This is the housing of a frameless servo motor in a robot joint. Positions are along the axis from the seat on the arm's casting, "behind" being into the casting.

- Casting: bore 94 H7, eight M6 on a 125 circle, the first at 22.5 degrees. The screws also pass the parts in front.
- Stator: 85 diameter, from 2 to 42 behind, bonded in. Peak torque 5.3 N m.
- Front bearing shield: 138 flange bearing 4 in front of the seat, with a spigot of 85 diameter that reaches back from there to the seat.
- Rear bearing 30 x 42 x 7: front face 44 behind. It locates the rotor and goes in from behind.
- Brake: bears 54 behind, centred in the rear bearing's seat, three M3 on a 49 circle at 30, 150 and 270 degrees.
- Motor lead, 4 diameter: leaves backward on the same circle at 60 degrees.
- The stator's heat goes into the casting. 24 a year.

Everything here is round and has to run true, so the can is turned from 6061 bar, which also carries heat well. The stator seat and flange are turned first. Then bored jaws hold the part while the 94 pilot and the bearing seat are cut together, which keeps the rotor's rear end in line with the casting. Its front end follows the stator seat, through the shield, so the flange's rim, turned in one clamping with that seat, is clocked true to 0.02 mm in the gaps between the jaws before pilot and bearing seat are cut. The stator seat itself then faces the chuck, out of the indicator's reach.

The wall round the stator is 4.5 mm. The bond needs no key: 5.3 N m on a cylinder 85 across and 35 long is about 0.01 MPa of shear.

At the back the metal is 12 mm thick. A 42.01 mm seat, 10 deep, takes the 7 mm bearing against a 2 mm shoulder and leaves 3 mm for the brake's spigot. The slip fit lets the bearing go in by hand from behind. The same thickness gives the M3 threads 8 mm.

The flange is 138 across and 4 thick, clamped between shield and casting, with eight 6.6 mm holes. A 4.5 mm hole lets the lead out. The can is anodised with the bearing seat masked: a film of 0.01 mm would take about 0.01 mm off the seat's diameter, which is all the slip it has.

The model, in build123d:

```python
"""Motor can 32. The rear bearing goes in from behind, against the shoulder."""

from collections import namedtuple
from build123d import *

Size = namedtuple("Size", "name flange ring screw count body lip length hub hub_ring hub_screw dowel floor cup bearing bore stator stack rotor can brake brake_l")
SIZE_32 = Size(32, 138, 125, 6, 8, 113, 14, 42, 90, 60, 8, 6, 12, 22, (30, 42, 7), 24, 85, 40, 52, 94, 80, 20)
SIZE_17 = Size(17, 79, 71, 4, 6, 63, 9, 27, 48, 38, 4, 3, 8, 14, (17, 26, 5), 13, 50, 24, 30, 58, 57, 13)
CAN_FLANGE = 4
CAN_BACK = 10
PLAY = 0.04
BEARING_SLIP = 0.01
BOARD_RING = 49
LEAD_HOLE = 4.5
LEAD_TURN = 60
BRAKE_TURN = 30
MOTOR_SHIFT = 1  # half the travel of the slots in the size 17 can; not used here
Z = Vector(0, 0, 1)
DOWN = (Align.CENTER, Align.CENTER, Align.MAX)
PITCH = {3: 0.5, 4: 0.7, 5: 0.8, 6: 1, 8: 1.25, 10: 1.5, 12: 1.75}
CLEAR = {3: 3.4, 4: 4.5, 5: 5.5, 6: 6.6, 8: 9, 10: 11, 12: 13.5}
TAP_DRILL = {3: 2.5, 4: 3.3, 5: 4.2, 6: 5, 8: 6.8, 10: 8.5, 12: 10.2}
Bore = namedtuple("Bore", "kind at along d depth through pitch drill")
HOLES, OUTLINES = [], []  # the hole table and the turned outlines of the piece in hand, for its programs


def way_of(place, way=Z):
    return (place * Pos(way)).position - place.position


def ring(d, count, z=0, on=Location(), start=0):
    return [on * Rot(0, 0, start + 360 * k / count) * Pos(d / 2, 0, z) for k in range(count)]


def flipped(places):
    return [p * Rot(180, 0, 0) for p in places]


def holes(places, d, depth, through=True, kind="drill", pitch=0, drill=0):
    """Holes that go down from each place; kind is drill, ream, tap or spotface."""
    HOLES.extend(Bore(kind, p.position, -way_of(p), d, depth, through, pitch, drill or d) for p in places)
    with Locations(*places):
        Cylinder(d / 2, depth, align=DOWN, mode=Mode.SUBTRACT)
        if kind == "tap" and not through:
            Cylinder(drill / 2, depth + 3 * pitch, align=DOWN, mode=Mode.SUBTRACT)


def tapped(places, size, depth, through=True):
    d, pitch, drill = size if isinstance(size, tuple) else (size, PITCH[size], TAP_DRILL[size])
    holes(places, d, depth, through, "tap", pitch, drill)


def turned(outline, on=Location(), mode=Mode.ADD):
    """Revolves an outline of (diameter, z) about z; a third number chamfers that corner."""
    points = []
    for k, (d, z, *edge) in enumerate(outline):
        here = Vector(d / 2, z)
        sides = [Vector(q[0] / 2, q[1]) for q in (outline[k - 1], outline[(k + 1) % len(outline)])]
        points += [here + (q - here).normalized() * edge[0] for q in sides] if edge else [here]
    OUTLINES.append([(2 * p.X, p.Y) for p in points])
    section = Face(Wire.make_polygon([(p.X, 0, p.Y) for p in points]))
    revolve(on * section, Axis(on.position, way_of(on)), mode=mode)


def can_end(s):
    return -s.stack - 4 - CAN_BACK


def case_screws(s, z, on=Location()):
    return ring(s.ring, s.count, z, on, 180 / s.count)


def lead_hole(z):
    return ring(BOARD_RING, 1, z, start=LEAD_TURN)


def brake_screws(z, on=Location()):
    return flipped(ring(BOARD_RING, 3, z, on, BRAKE_TURN))


def motor_screws(s, z, depth):
    """Round holes; only the size 17 can, which is not built here, has slots along x."""
    if s is not SIZE_17:
        return holes(case_screws(s, z), CLEAR[s.screw], depth)
    with BuildSketch(Plane.XY.offset(z)) as slots:
        with Locations(*(place.position for place in case_screws(s, 0))):
            SlotCenterToCenter(2 * MOTOR_SHIFT, CLEAR[s.screw])
    extrude(slots.sketch, -depth, mode=Mode.SUBTRACT)


s = SIZE_32

seat, floor = s.bearing[1] + BEARING_SLIP, can_end(s) + CAN_BACK
with BuildPart() as can:
    turned([(seat, can_end(s), 0.4), (s.can - PLAY, can_end(s), 1), (s.can - PLAY, 0), (s.flange, 0, 0.3), (s.flange, CAN_FLANGE, 0.3), (s.stator, CAN_FLANGE, 0.5), (s.stator, floor + 2),
            (s.bearing[1] - 4, floor + 2), (s.bearing[1] - 4, floor), (seat, floor)])
    motor_screws(s, CAN_FLANGE, CAN_FLANGE)
    tapped(brake_screws(can_end(s)), 3, 8, through=False)
    holes(flipped(lead_hole(can_end(s))), LEAD_HOLE, CAN_BACK + 2, through=False)
    turned([(0, 0), (LEAD_HOLE, 0), (0, 0.3 * LEAD_HOLE)], lead_hole(floor + 2)[0], Mode.SUBTRACT)

result = can.part
```
